Eight M8 screws of class 12.9, each tightened to 24 kN, clamp a robot's cast aluminium upper arm to the elbow reducer, and this piece lies between their 13 mm heads and the arm, which should see no more than 160 MPa. The screws stand on a 70 mm circle, the first at 22.5° from the arm's cross axis, in a flat recess 92 mm across, and a grease plug in the middle needs 36 mm kept clear. The joint passes peaks of 612 N m by friction; 300 a year.

Directly under a 13 mm head with a 9 mm hole there are only 69 mm² of aluminium, so 24 kN would press 347 MPa. The load has to spread first.

A steel ring 4 mm thick does this. Taking a 45° spread, each head's load reaches the arm over a 21 mm circle, slightly cut off by the ring's edges, at about 90 MPa. Full preload can then stay on, and friction holds 8 × 24 × 0.15 × 35 = 1,000 N m.

The ring is 88 mm outside, 2 mm clear of the recess all round, and 52 inside, well clear of the plug. One ring replaces eight loose washers and cannot turn under the heads. C45 plate resists denting by the heads, and a flat ring with eight 9 mm holes is a plain laser job.

CAD program (CadQuery, mm):

```python
"""J3 hub ring."""

import cadquery as cq

CLEAR = {3: 3.4, 4: 4.5, 5: 5.5, 6: 6.6, 8: 9, 10: 11, 12: 14}


class J3_RV:
    """A two-stage cycloidal reducer: output face on z = 0, the motor's side toward -z."""

    output_holes = (70, 8, 22.5)  # circle, count, first angle
    output_screw = 8


SHEET = 4
HUB_RINGS = {2: (122, 82, SHEET), 3: (88, 52, SHEET)}
size = HUB_RINGS[3]
pcd, count, start = J3_RV.output_holes
screw = J3_RV.output_screw

result = (
    cq.Workplane("XY")
    .circle(size[0] / 2)
    .circle(size[1] / 2)
    .polarArray(pcd / 2, start, 360, count)
    .circle(CLEAR[screw] / 2)
    .extrude(size[2])
)
```
